Salty waste has to run out of a skimmer's cup through its floor into a soft silicone hose of 7 mm bore and 10 mm outside, and this piece makes the connection. The floor is of PVC, 6 mm thick, with a 10.2 mm hole that widens to 12.4 mm over the top 2 mm; the piece goes in from above, must leave nothing standing proud of the floor's top face, and takes the hose below. Pressure stays under 2 kPa, but the hose is tugged each time the owner lowers its tap, every few days, and 1,000 pieces are wanted a year.

The tug on the hose is the real load, so the piece hangs on a head and does not rely on cement alone. The head is 12 mm across and 2 mm thick. It fills the widened part of the hole and ends flush, so the cup can empty. A 10 mm shank fills the rest of the floor.

Below the floor a 9 mm tail runs on for 16 mm and stretches the 7 mm hose by 29%. A 10 mm bead behind the tapered tip holds it. The bead is no larger than the shank, so the whole tail passes through the 10.2 mm hole from above.

The bore is 6 mm, which leaves 1.5 mm of wall in the tail. All of it is round about one axis, so it is turned from PVC rod, which cements to a PVC floor.

The part in CadQuery (millimetres):

```python
"""Drain spigot, drawn upside down: z = 0 is the head's face that ends flush with the floor's top, and the tail points up."""

import cadquery as cq

SHEET = 6
SEAT = 2
SPIGOT_D, SPIGOT_BORE, SPIGOT_L, SPIGOT_SHANK_D, SPIGOT_HEAD_D = 9, 6, 16, 10, 12  # for the 7 mm hose


def half(points, plane="XZ"):
    """Half the section of a round piece: (r, z) about Z, or (x, r) about X."""
    return cq.Workplane(plane).polyline(points).close()


def band(d, wall):
    """The ring that a tube's end covers."""
    return cq.Workplane("XY").circle(d / 2).circle(d / 2 - wall)


def barbed(d, bore, length):
    """A hose tail from z = 0 up, with a bead behind its tip."""
    r = d / 2
    return half(
        [
            (bore / 2, 0),
            (r, 0),
            (r, length - 4.5),
            (r + 0.5, length - 3.5),
            (r + 0.5, length - 3),
            (r - 0.2, length),
            (bore / 2, length),
        ]
    ).revolve(360, (0, 0, 0), (0, 1, 0))


result = barbed(SPIGOT_D, SPIGOT_BORE, SHEET + SPIGOT_L)
for d, length in ((SPIGOT_SHANK_D, SHEET), (SPIGOT_HEAD_D, SEAT)):
    result = result.union(band(d, (d - SPIGOT_BORE) / 2).extrude(length))
```
